Two of the robot's joints are driven by toothed belts, and each belt is tightened by shifting its motor. We want one part that mounts either motor and lets it shift; 600 a year for 300 robots.

Origin is the motor's shaft, with y along the belt. The motor is 40 mm square, with a 30 mm pilot standing 2.5 mm proud, and has two holes for M4 screws, diagonally opposite on a 46 mm circle. The screws come from the motor's side.

The motor hangs through a window in the robot's wall, up to 44 mm wide in x. Four M4 threads surround it, at (±27.5, ±9). The pulley's hub starts 5 mm from the motor's face. Allow ±2 mm of travel. At the elbow a cover's wall stands 23.7 mm from the shaft at mid-travel, on the side away from the driven pulley; from x = ±27 it curves in on an 18 mm radius. On that side the elbow's window, 43 mm wide, ends 22 mm from the shaft in 5 mm corners; the corners of the motor's flange are chamfered by 1.8 mm. The belt pulls with about 55 N at peak torque, and the setting has to hold.

The pulley leaves less than 5 mm for this part, and the motor's screws have to find their thread within it. That settles 4 mm steel: one diameter of thread for M4, which would be short in aluminium.

It is laser-cut from S235, 68 x 42 mm, then tapped, tumbled and zinc plated. The bore is 30.3 mm, an easy fit on the pilot.

Four slots, 4.5 mm wide and 8.5 long, give the ±2 mm along the belt. They lie outside the window, where the plate bears on the wall over some 12 mm at each side. Screws with washers clamp it there, and friction holds the 55 N easily.

The elbow's cover sets the plate's length. At 44 mm it would reach 22 mm from the shaft, and its corners would meet the cover's wall after 1.6 mm of the 2. So it is 42 mm long. That leaves 0.6 mm to the cover at full travel, and 2.7 mm of steel outside the motor's threads.

The elbow's window must grow, for the motor's flange meets its corners after 1.7 mm. We ask the designer of the elbow's wall to end it 23 mm from the shaft instead of 22; the flange then clears the corners by 0.7 mm at full travel.

Motor, plate and pulley go in as one unit from outside. To change a belt, the fitter loosens four screws and pushes the motor toward the driven pulley.

The model, in CadQuery:

```python
"""Motor plate. Slides with the motor, to tighten the belt."""

import cadquery as cq

CLEARANCE = {3: 3.4, 4: 4.5, 5: 5.5, 6: 6.6, 8: 9, 10: 10.5, 12: 13.5}

SERVO_PILOT, SERVO_BOLT_CIRCLE, SERVO_SCREW = 30, 46, 4
MOTOR_PLATE, MOTOR_PLATE_HALF, MOTOR_SLOTS, MOTOR_SLIDE = 4, (34, 21), (27.5, 9), 2  # with a half length of 22, the plate would meet the elbow's cover before the end of its travel

MOTOR_PLATE_BORE = SERVO_PILOT + 0.3

plate = (
    cq.Workplane("XY")
    .rect(2 * MOTOR_PLATE_HALF[0], 2 * MOTOR_PLATE_HALF[1])
    .extrude(MOTOR_PLATE)
    .edges("|Z")
    .fillet(5)
    .faces(">Z")
    .workplane(origin=(0, 0, 0))
    .hole(MOTOR_PLATE_BORE)
)

# slots along y, for the slide
slots = (
    cq.Workplane("XY")
    .rarray(2 * MOTOR_SLOTS[0], 2 * MOTOR_SLOTS[1], 2, 2)
    .slot2D(2 * MOTOR_SLIDE + CLEARANCE[4], CLEARANCE[4], 90)
    .extrude(MOTOR_PLATE)
)

# tapped holes for the motor's screws, at the thread's full diameter
threads = (
    cq.Workplane("XY")
    .polarArray(SERVO_BOLT_CIRCLE / 2, 45, 360, 2)
    .circle(SERVO_SCREW / 2)
    .extrude(MOTOR_PLATE)
)

result = plate.cut(slots).cut(threads)
```
